- Joins a servo motor to a ball screw's bearing housing, side by side, and sets the tension of the belt between them.
- Datum: screw axis on the housing's face; y toward the motor.
- Housing: 27.9 mm spigot, 3.5 mm high. A 27.6 mm bearing retainer and its screw heads stand on it, up to 8.7 mm. M3 threads at x ±17.5, y ±9.
- Motor, on the housing's side of the plate: axis at y 52.5, adjustable 1.5 mm each way; 40 mm flange, 30 mm pilot, two M4 screws on a 46 mm circle at 45° and 225°.
- Belt pull between the axes: 76 N; motor torque up to 0.95 N m; motor 0.47 kg.
- Belt cover on the far face: M3 screws at x ±18.4, y −17.7 and 73.7.
- Room across: x ±22.
- Made 600 times a year.

Both shafts must stay parallel under the belt's pull, so one flat plate carries the motor and slides on the housing. It is milled and bored from 6061-T6 plate in a few settings, then polished.

The plate is 43.4 × 98 mm. Its 10 mm thickness swallows the retainer and its screw heads, which stand 8.7 mm high, so the belt's side stays flat.

The tension comes from slots. A 28 mm wide slot slides along the spigot and keeps the plate centred, and four 3.4 mm slots pass the clamping screws. All are 3 mm longer than wide, for 1.5 mm each way. The plate can still swing about the round spigot: the screws' play of 0.2 mm each way allows 1.3°, which would put its motor end about 1.3 mm outside the room of ±22 mm. So its long edges are set parallel to the housing's sides before the screws are tightened. Recesses 3.5 mm deep sink the screw heads and leave 6.5 mm under them.

The motor's pilot sits in a 30.02 mm bore. Its M4 screws thread into the plate from the motor's side, so no nuts lie near the belt. Four M3 threads in the corners take the cover.

The model, in FreeCAD:

```python
"""Y belt plate."""

import math
import FreeCAD as App
import Part
from FreeCAD import Vector

SHY = 0.3                       # what is bolted to a base, or lies in it, stays so far behind its mating faces
SPIGOT_D = 28
PLATE_T, PLATE_OVER = 10, 24.5
PLATE_SCREWS = (17.5, 9)
TENSION = 1.5                                   # the belt plate slides so far each way, and is clamped at 38 N a span
BELT_COVER_R = 3
CORNER = 6.6
MOTOR_PILOT = 30
MOTOR_CIRCLE = 46

half = 21           # half the base's width
axis = 22           # height of the ball screw
centres = 52.5      # from the ball screw to the motor

PITCH = {1.6: 0.35, 2: 0.4, 3: 0.5, 4: 0.7, 5: 0.8}
CORE = {1.6: 1.25, 2: 1.6, 3: 2.5, 4: 3.3, 5: 4.2}
CLEAR = {1.6: 1.8, 2: 2.4, 3: 3.4, 4: 4.5, 5: 5.5}
LEAD_IN = 0.3
BOTH = (1, -1)


def slot(x, y, z, width, high):
    """A slot along y, as long between its centres as the plate slides."""
    r = width / 2
    low, top = y - TENSION, y + TENSION
    a, b = Vector(x + r, low, z), Vector(x + r, top, z)
    c, d = Vector(x - r, top, z), Vector(x - r, low, z)
    wire = Part.Wire([
        Part.LineSegment(a, b).toShape(),
        Part.Arc(b, Vector(x, top + r, z), c).toShape(),
        Part.LineSegment(c, d).toShape(),
        Part.Arc(d, Vector(x, low - r, z), a).toShape(),
    ])
    return Part.Face(wire).extrude(Vector(0, 0, high))


def grid(a, b):
    return [(i * a, j * b) for i in BOTH for j in BOTH]


def plate_screws():
    return grid(*PLATE_SCREWS)


def drive_corners(inset):
    return [(s * (axis - SHY - inset), y) for s in BOTH for y in (inset - half, centres + PLATE_OVER - inset)]


def motor_screws():
    return [(MOTOR_CIRCLE / 2 * math.cos(a), MOTOR_CIRCLE / 2 * math.sin(a)) for a in (math.radians(45), math.radians(225))]


PLATE_RECESS = (6.2, 3.5)       # round the slots, for the screw heads

pilot = MOTOR_PILOT / 2 + 0.01

plate = Part.makeBox(2 * (axis - SHY), half + centres + PLATE_OVER, PLATE_T, Vector(SHY - axis, -half, 0))
plate = plate.makeFillet(BELT_COVER_R, [e for e in plate.Edges if e.BoundBox.ZLength > PLATE_T / 2])

cutters = [slot(0, 0, 0, SPIGOT_D, PLATE_T),
           Part.makeCylinder(pilot, PLATE_T, Vector(0, centres, 0))]
for x, y in plate_screws():
    cutters.append(slot(x, y, 0, CLEAR[3], PLATE_T))
plate = plate.cut(cutters)

recesses = [slot(x, y, PLATE_T - PLATE_RECESS[1], PLATE_RECESS[0], PLATE_RECESS[1]) for x, y in plate_screws()]
plate = plate.cut(recesses)

# lead-in of the spigot's slot and of the motor's pilot
rims = [e for e in plate.Edges
        if e.BoundBox.ZMax < 0.01
        and abs(e.CenterOfMass.x) < pilot + 0.1
        and -16 < e.CenterOfMass.y < centres + 16]
plate = plate.makeChamfer(LEAD_IN, rims)

# motor threads
holes = [Part.makeCylinder(4 / 2, PLATE_T, Vector(x, centres + y, 0)) for x, y in motor_screws()]

# cover threads: the drill goes past the tap
thread_deep = 6.5
drill_deep = thread_deep + 3 * PITCH[3]
for x, y in drive_corners(CORNER / 2):
    thread = Part.makeCylinder(3 / 2, thread_deep, Vector(x, y, PLATE_T - thread_deep))
    drill = Part.makeCylinder(CORE[3] / 2, drill_deep, Vector(x, y, PLATE_T - drill_deep))
    holes.append(thread.fuse(drill).removeSplitter())

result = plate.cut(holes)
Part.show(result)
```
